An arm support's spring lifts a rocker until it meets a stop, and the wearer chooses where that stop stands. This piece is the stop. It slides in a slot 26.9 × 6.1 mm with 1.5 mm corner radii, through a cheek 4.4 mm thick, and stands 26.5, 21, 15.5 or 10 mm from the pivot. The rocker's side is 1.1 mm beyond the cheek's inner face and has pockets 2.9 mm deep, and flat faces that meet the stop along the slot's long sides. An M3 shoulder screw with 4 mm of thread joins it to a knob outside. The spring's torque is up to 5.84 N m. An arm let go by accident may strike with an estimated 61 N m at the 15.5 mm place. 1,000 pieces a year are wanted.

Flat faces bear far more than a round pin would, so the stop is milled from tempered 42CrMo4 flat bar, both flanks from one zero.

The body, 10 × 6 mm, is as thick as the cheek and cannot turn in its slot. The nose is 5 × 6 mm and 3.8 mm long: it crosses the 1.1 mm gap, enters the rocker by 2.7 mm and stays 0.2 mm off the pocket's floor. Its corner radii are only 0.4 mm, which leaves a flat of 4.2 × 2.7 mm, or 11 mm².

At 15.5 mm the spring presses with 5.84 / 0.0155 = 377 N, or 33 MPa. The accident gives 3.9 kN, centred 2.45 mm from the cheek. On the nose's root, less its screw hole, that is about 340 MPa, which tempered steel stands.

The model, in CadQuery:

```python
"""Stop pin. z counts outward from the middle of the fork, the gap between two cheeks in which the rocker swings. A spring in the knob draws the pin against a slit plate on the cheek's outer face, which keeps it in the slot."""

import cadquery as cq

HEAD_W = 23
FORK_W = 14.2
STOP_W = 6
STOP_L = 10
STOP_R = 1.5
STOP_NOSE = 5
STOP_NOSE_R = 0.4
STOP_TIP = 3.3
STOP_TAP = 5

head = (
    cq.Workplane("XY", origin=(0, 0, FORK_W / 2))
    .rect(STOP_L, STOP_W)
    .extrude((HEAD_W - FORK_W) / 2)
    .edges("|Z")
    .fillet(STOP_R)
)
nose = (
    cq.Workplane("XY", origin=(0, 0, STOP_TIP))
    .rect(STOP_NOSE, STOP_W)
    .extrude(FORK_W / 2 - STOP_TIP)
    .edges("|Z")
    .fillet(STOP_NOSE_R)
)
pin = (
    head.union(nose)
    .faces(">Z")
    .workplane(origin=(0, 0, HEAD_W / 2))
    .cboreHole(2 * 1.25, 2 * 1.5, STOP_TAP)  # M3
)

result = pin
```
